- Leads ten thin wires through the middle of a wrist joint, and brings the output's angle back to an encoder behind the motor.
- Datum: the lip in the output flange's hub on which this part stands, z = 0. The hub surrounds it up to z = 14 and has a bore of 11.97.
- The motor's shaft turns round it at 3,000 rpm, bore 13.5.
- Encoder ring on a hub, bore 10.02, from z = 89.5 to 96.
- Ball bearing 10 × 15 × 4 from z = 96 to 100.
- Lock nut M10 × 0.5, 2 thick, from z = 100. It clamps ring and bearing.
- The wires need a bore of 8 and no sharp edge where they leave behind the nut. A bush of the same bore lines the way in, up to z = 0.
- It turns with the output, 180°/s, and carries almost no torque.
- Dry. 3,000 a year.

With almost no torque to carry, size is set by what passes inside and outside. The bore is 8 for the wires and the body Ø12, which leaves 0.75 mm to the spinning motor shaft.

The flange end is pressed in: 12.00 in a bore of 11.97 over about 13 mm. That holds it straight and fixes the angle without a screw or key in a 2 mm wall.

At z = 89.5 the body steps down to Ø10. The nut pulls encoder ring and bearing against this shoulder, so both come off without breaking a bond. A groove of Ø9.3 lets the fine thread run out. The wall there is 0.65 mm, or 17.7 mm² in all, so the nut is only tightened lightly. The tube ends half a millimetre past the nut, with its edges chamfered.

6061 turns easily to these sizes in one clamping, which keeps the encoder's seat true to the pressed end.

CAD program (build123d, mm):

```python
"""Wrist wire tube. Its lower end, the brief's z = 0, lies at z = -9 here."""

import math
from types import SimpleNamespace as Sizes
from build123d import *

SEAM_GAP = 1  # between a housing and the socket that it turns on
SHOULDER_SEAM = Sizes(name="Shoulder", d=130, spigot=120, depth=12, screw=4, length=10, count=10, at=5.5, band=11.5)
WRIST_SEAM = Sizes(name="Wrist", d=88, spigot=80, depth=11, screw=3, length=8, count=8, at=5, band=10)
LARGE = Sizes(
    name="Large", gear="strain wave reducer, hollow unit 25, 100 to 1, 67 N m, bore 29, with dowel holes", gear_d=115, gear_flange=9, gear_pcd=102, gear_body=90, gear_depth=27.5,
    gear_rise=21, gear_length=55.5, gear_bore=29, gear_shaft=35, output_d=76, output_pcd=57, input_d=42, input_pcd=35.5, gear_grams=(1428, 420, 200),
    seat=14, screw=4, gear_screw=16, output_screw=12, load_ring=1, dowel_angles=(45, 135, 225, 315), flange_z=-SEAM_GAP - SHOULDER_SEAM.depth,
    motor_d=85, stack=13, winding=5.5, motor_rim=2.2, lead_r=36.5, lead_pitch=3, lead_slot=12, stator_bore=63, rotor_bore=51, motor_torque=1.4, torque_constant=0.15, motor_grams=(164, 168, 120),
    lift=0, shaft_screw=20, shaft_bore=21, journal=25, bearing="6805", bearing_d=37, bearing_w=7, inner_ring=28.8,
    washer_d=37, star_root=17, spoke=5, wave_name="Large", wave_t=0.55, wave_preload=0.5, wave_force=300,
    tube=19, tube_bore=14, tube_bearing=Sizes(bearing="6703", journal=17, inner_ring=19.6, bearing_d=23, bearing_w=4), tube_nut=20,
    output_ring=30, motor_ring=44, pin_r=28, post_r=45.5, board_d=102, pad=Sizes(x=21, y=-11, wide=16, long=36), rated=90, peak=150,
    sockets={"J1": (0, -32), "J2": (38, 8), "J3": (40, -14), "J4": (0, 41), "J5": (-36, 18)})  # bus by the tube, bus by the side, motor, encoders, brake
SMALL = Sizes(
    name="Small", gear="strain wave reducer, hollow unit 17, 100 to 1, 24 N m, bore 19", gear_d=84, gear_flange=7, gear_pcd=74, gear_body=64, gear_depth=28.5,
    gear_rise=20, gear_length=56.5, gear_bore=19, gear_shaft=24, output_d=54, output_pcd=40, input_d=32, input_pcd=25.5, gear_grams=(680, 200, 120),
    seat=12, screw=3, gear_screw=12, output_screw=8, load_ring=0, dowel_angles=(), flange_z=-SEAM_GAP - WRIST_SEAM.depth,
    motor_d=60, stack=10, winding=4.5, motor_rim=1.8, lead_r=25.5, lead_pitch=1.8, lead_slot=8, stator_bore=43, rotor_bore=33, motor_torque=0.5, torque_constant=0.09, motor_grams=(68, 70, 54),
    lift=0, shaft_screw=16, shaft_bore=13.5, journal=17, bearing="6803", bearing_d=26, bearing_w=5, inner_ring=19.9,
    washer_d=24, star_root=12, spoke=4, wave_name="Small", wave_t=0.35, wave_preload=0.35, wave_force=100,
    tube=12, tube_bore=8, tube_bearing=Sizes(bearing="6700", journal=10, inner_ring=12.2, bearing_d=15, bearing_w=4), tube_nut=13,
    output_ring=21, motor_ring=34, pin_r=22.5, post_r=33, board_d=80, pad=Sizes(x=15, y=-6, wide=12, long=24), rated=24, peak=50,
    sockets={"J1": (0, -27), "J2": (27, 8), "J3": (27, -9), "J4": (0, 31), "J5": (-29, 14), "J6": (-4, 22)})  # and tool
HEAVY = Sizes(**vars(LARGE) | dict(gear="high-torque strain wave reducer, hollow unit 25, 100 to 1, 87 N m, bore 29, with dowel holes", stack=23, motor_torque=2.4,
                                   motor_grams=(291, 170, 191), shaft_screw=30, wave_name="Heavy", wave_t=0.6, wave_force=400, rated=140, peak=200))
HEAVY.lift = HEAVY.stack - LARGE.stack  # of all that lies behind the motor
INPUT_THREAD = 4.5
FLANGE_T = 3
WASHER_T = 1
STAR_T = 1.5
PRESSURE_T = 1.5
WAVE_HIGH = 1.2
FINE_RELIEF = 1
FINE_UNDERCUT = 0.7
POST = 16
POST_BOSS = 7.4
PLATE_T = 4
BOARD_SPACER = 3
BOARD_T = 1.6
RETAINER_SPACER = 12
RING_T = 3
READ_GAP = 0.5
READ_T = 3
TUBE_NUT_T = 2
for drive in HEAVY, LARGE, SMALL:
    drive.face_z = drive.seat - drive.gear_rise  # output face
    drive.gear_top = drive.seat + drive.gear_depth
    drive.input_z = drive.face_z - 1 + drive.gear_length
    drive.output_thread = 1.5 * drive.screw
    drive.stack_z = drive.input_z + 3
    drive.stack_top = drive.stack_z + drive.stack
    drive.hub = drive.shaft_screw - INPUT_THREAD + 0.5
    drive.hub_top = drive.input_z + drive.hub
    drive.sleeve_top = drive.stack_top + drive.winding + 3
    drive.sleeve_bore = drive.motor_d - 1.6
    drive.bearing_z = drive.sleeve_top + FLANGE_T - drive.bearing_w
    drive.star_z = drive.bearing_z + drive.bearing_w + WASHER_T
    drive.wave_z = drive.star_z + STAR_T + PRESSURE_T
    drive.nut_z = drive.wave_z + WAVE_HIGH  # the shoulder that the encoder hub is screwed down on
    drive.nut_thread = drive.journal - 1
    drive.plate_r = drive.post_r + POST_BOSS / 2
    drive.plate_z = drive.sleeve_top + FLANGE_T + POST
    drive.ring_top = drive.plate_z - READ_T - READ_GAP
    drive.shaft_top = drive.ring_top - RING_T - READ_GAP
    drive.tube_nut_z = drive.plate_z + drive.tube_bearing.bearing_w
    drive.read_y = drive.motor_ring / 2 + 5  # the read head's screws
    drive.board_z = drive.plate_z + PLATE_T + BOARD_SPACER
    drive.retainer_z = drive.board_z + BOARD_T + RETAINER_SPACER
LARGE.scallop_r, SMALL.scallop_r, SCALLOP = 54.5, 41.5, 12  # the boards, and the wrists' encoder plate, clear the caps' bosses
HUB_LIP = 3


def corners(profile):
    """The points of a closed outline (r, z); a third number chamfers that corner."""
    points = []
    for before, here, after in zip(profile[-1:] + profile, profile, profile[1:] + profile[:1]):
        for other in (before, after) if len(here) > 2 else ():
            share = here[2] / math.dist(here[:2], other[:2])
            points.append((here[0] + (other[0] - here[0]) * share, here[1] + (other[1] - here[1]) * share))
        if len(here) == 2:
            points.append(here)
    return points


def half_section(profile, plane=Plane.XZ):
    with BuildSketch(plane) as section:
        with BuildLine():
            Polyline(*corners(profile), close=True)
        make_face()
    return section.sketch


def ring_profile(bore, outside, z0, z1):
    return [(bore / 2, z0), (outside / 2, z0), (outside / 2, z1), (bore / 2, z1)]


def wire_tube_profile(drive):
    """The output encoder's shaft: a nut clamps the ring and a ball bearing against the shoulder."""
    bore, body, journal = drive.tube_bore / 2, drive.tube / 2, drive.tube_bearing.journal / 2
    low, shoulder, top = drive.flange_z + HUB_LIP, drive.ring_top - RING_T, drive.tube_nut_z + TUBE_NUT_T + 0.5
    return [(bore, low), (body, low, 0.3), (body, shoulder), (journal, shoulder), (journal, top, 0.3), (bore, top, 0.3)]


def tube_relief(drive):
    """Diameter, start and end of the groove in which the thread runs out."""
    return drive.tube_bearing.journal - FINE_UNDERCUT, drive.tube_nut_z - FINE_RELIEF, drive.tube_nut_z


def groove(d, start, end):
    return half_section(ring_profile(d, d + 4, start, end))


drive = SMALL

with BuildPart() as tube:
    revolve(half_section(wire_tube_profile(drive)))
    revolve(groove(*tube_relief(drive)), mode=Mode.SUBTRACT)

result = tube.part
```
